We need 5,000 lids a year for a pH meter's console, sealed to IP54 and wiped with 70% ethanol. From the middle of the face (x right, y up, z out, mm), it takes a 0.3 film of 237.6x194.6 over a 140x107x1 window at y 29, a 144x109x6 display (picture 130x97.5) behind foam, front at z -4, and its retainer's 2.9 screws at ±80,4 and ±80,54. Seven 19x9 keys (±18.5,-45; ±55.5,-45; 0,-59; ±55.5,-59) and one 17x17 (0,-78.5) move 0.8 in it, over a rubber mat at z -5 whose 0.6 high beads run 0.55 to 1.25 outside each key, and whose board at z -7 has 2.2 screws at 0,-45; ±72,-52; ±37,-52; ±16,-65; ±16,-84; the 242x199 lower shell meets it at z -10 over a 1.5x3 sponge pushing 64 N, with 2.9 screws and 5x1 O-rings at ±86,-76 and ±86,67, seats at z -12.

One injection moulding in ABS can carry every recess, collar and boss that the display, keys and seals ask for. The plate is 3 mm thick. Film and window lie in stepped recesses 0.3 and 1.3 mm deep, so neither stands proud of the face.

The rim is 3.8 mm wide, which leaves 1 mm on each side of a 1.8 mm groove. At 1.9 mm deep, the groove squeezes the sponge by (3 - 1.9) / 3 = 37%. Grooves 0.75 mm deep in the screw bosses squeeze the O-rings by 25%.

A collar round each key hole reaches down to z -4.85 and presses 0.45 mm into the mat's bead, so spills stay on the face. The retainer's bosses end at z -10, level with the display's back, which fixes the foam's height.

Above the display opening only about 17 mm of plate is left, and the sponge pushes up on it between screws 172 mm apart. A rib 17 mm deep, tied to the rear bosses, stiffens that edge.

The part in build123d (millimetres):

```python
"""Top shell."""

from build123d import *

WIDTH = 242
LENGTH = 199
CORNER = 11
RIM = 10
RIM_WALL = 3.8
PLATE = 3
FILM, FILM_MARGIN, PANE = 0.3, 2, 1
VIEW, VIEW_Y = (132, 99), 29
KEY = (19, 9, 3.5)
POWER_KEY = (17, 17, 5)
KEY_PITCH, KEY_ROWS = 37, (-45, -59, -78.5)
KEYS = [(k * KEY_PITCH, KEY_ROWS[0]) for k in (-1.5, -0.5, 0.5, 1.5)] + [(k * KEY_PITCH, KEY_ROWS[1]) for k in (-1.5, 0, 1.5)]
POWER = (0, KEY_ROWS[2])
GROOVE = 1.8
GROOVE_DEPTH = 1.9
RIB, RIB_DEPTH, REAR_RIB_Y, REAR_RIB_DEPTH = 1.6, RIM + 1.5, 88.5, 20  # under the top shell
DISPLAY = (144, 109, 6)
FOAM_FITTED = 1
KEY_GAP = 0.25
MAT = (160, 56, 2)
MAT_TOP = -5
MAT_BEAD = (0.7, 0.6)
MAT_SQUEEZE = 0.45
KEY_PILLS, POWER_PILLS = [(-5.5, 0), (5.5, 0)], [(x, y) for x in (-4, 4) for y in (-4, 4)]
KEYPAD = (KEY, KEYS, KEY_PILLS), (POWER_KEY, [POWER], POWER_PILLS)
BOSS = 6
PILOT = 2.3
MAT_BOSS = 5
MAT_PILOT = 1.8
SHELL_BOSS = 9
RING_GROOVE = (4.7, 7.3, 0.75)
SHELL_SCREWS = [(x, y) for x in (-86, 86) for y in (-76, 67)]
RETAINER_SCREWS = [(x, VIEW_Y + y) for x in (-80, 80) for y in (-25, 25)]
MAT_SCREWS = [(0, KEY_ROWS[0])] + [(way * x, y) for x, y in ((72, -52), (KEY_PITCH, -52), (16, -65), (16, -84)) for way in (-1, 1)]  # beside the keys
CUT = Mode.SUBTRACT
SEAM_Z = -RIM - 2  # where the bosses of the two shells meet
DISPLAY_BACK = -PLATE - FOAM_FITTED - DISPLAY[2]
MAT_BACK = MAT_TOP - MAT[2]


def prism(plan, z0, z1, spots=((0, 0),), taper=0, mode=Mode.ADD):
    """A sketch at z0, extruded to z1, narrowed by the draft angle and copied to each spot."""
    with BuildPart() as block:
        extrude(plan, z1 - z0)
        if taper:
            draft([face for face in block.faces() if abs(face.normal_at().Z) < 0.5], Plane.XY, taper if z1 > z0 else -taper)
    with Locations(*[(x, y, z0) for x, y in spots]):
        add(block.part, mode=mode)


def disc(d, z0, z1, *args, **more):
    """Round bosses or holes."""
    with BuildSketch() as plan:
        Circle(d / 2)
    prism(plan.sketch, z0, z1, *args, **more)


def slab(size, corner, z0, z1, *args, **more):
    """Blocks or pockets, with round corners if a radius is given."""
    with BuildSketch() as plan:
        RectangleRounded(*size[:2], corner) if corner else Rectangle(*size[:2])
    prism(plan.sketch, z0, z1, *args, **more)


def grown(size, by):
    return size[0] + 2 * by, size[1] + 2 * by


def rim_band(width):
    """A band along the middle of the top shell's rim."""
    with BuildSketch() as band:
        for inset, mode in (((RIM_WALL - width) / 2, Mode.ADD), ((RIM_WALL + width) / 2, CUT)):
            RectangleRounded(*grown((WIDTH, LENGTH), -inset), CORNER - inset, mode=mode)
    return band.sketch


def tube(d, wall, z0, z1):
    with BuildPart() as part:
        disc(d, z0, z1)
        disc(d - 2 * wall, z0, z1, mode=CUT)
    return part.part


outline, view = (WIDTH, LENGTH), [(0, VIEW_Y)]
with BuildPart() as shell:
    slab(outline, CORNER, -RIM, 0, taper=1.5)
    fillet(shell.edges().group_by(Axis.Z)[-1], 1)
    slab(grown(outline, -RIM_WALL), CORNER - RIM_WALL, -RIM, -PLATE, taper=1, mode=CUT)
    slab(grown(outline, -FILM_MARGIN), CORNER - FILM_MARGIN, 0, -FILM, mode=CUT)
    slab(grown(VIEW, 4.2), 2, 0, -FILM - PANE, view, mode=CUT)
    slab(grown(VIEW, 0.5), 1, 0, -PLATE, view, mode=CUT)
    collar_end = MAT_TOP + MAT_BEAD[1] - MAT_SQUEEZE
    for key, spots, _ in KEYPAD:  # a collar round each hole seals on the key mat's bead
        slab(grown(key, KEY_GAP + 1.3), key[2] + KEY_GAP + 1.3, -PLATE, collar_end, spots, taper=0.5)
        slab(grown(key, KEY_GAP), key[2] + KEY_GAP, 0, -PLATE, spots, mode=CUT)
        slab(grown(key, KEY_GAP), key[2] + KEY_GAP, -PLATE, collar_end, spots, taper=-0.5, mode=CUT)
    prism(rim_band(GROOVE), -RIM, GROOVE_DEPTH - RIM, mode=CUT)  # gasket groove
    reach = WIDTH / 2 - RIM_WALL - 0.2  # ribs from the bosses, whose ends locate the bottom shell
    ribs = [((x + reach * x / abs(x)) / 2, y) for x, y in SHELL_SCREWS]
    slab((reach - SHELL_SCREWS[-1][0], RIB), 0, -PLATE, -RIB_DEPTH, ribs, taper=0.5)
    slab((2, RIB), 0, -PLATE, -RIM + 0.5, [(reach * x / abs(x), y) for x, y in SHELL_SCREWS], taper=0.5)
    boss_x, boss_y = SHELL_SCREWS[-1]  # a deep rib behind the display, tied to the rear bosses, holds the rim down on the gasket
    slab((2 * boss_x + RIB, RIB), 0, -PLATE, -REAR_RIB_DEPTH, [(0, REAR_RIB_Y)], taper=0.5)
    slab((RIB, REAR_RIB_Y - boss_y), 0, -PLATE, -RIB_DEPTH, [(x, (boss_y + REAR_RIB_Y) / 2) for x in (-boss_x, boss_x)], taper=0.5)
    for spots, boss, pilot, end in ((SHELL_SCREWS, SHELL_BOSS, PILOT, SEAM_Z), (RETAINER_SCREWS, BOSS, PILOT, DISPLAY_BACK), (MAT_SCREWS, MAT_BOSS, MAT_PILOT, MAT_BACK)):
        disc(boss, -PLATE, end, spots, taper=0.5)
        disc(pilot, end, -1.3 if spots is MAT_SCREWS else -2, spots, taper=0.5, mode=CUT)
    with Locations(*SHELL_SCREWS):
        add(tube(RING_GROOVE[1], (RING_GROOVE[1] - RING_GROOVE[0]) / 2, SEAM_Z, SEAM_Z + RING_GROOVE[2]), mode=CUT)

result = shell.part
```
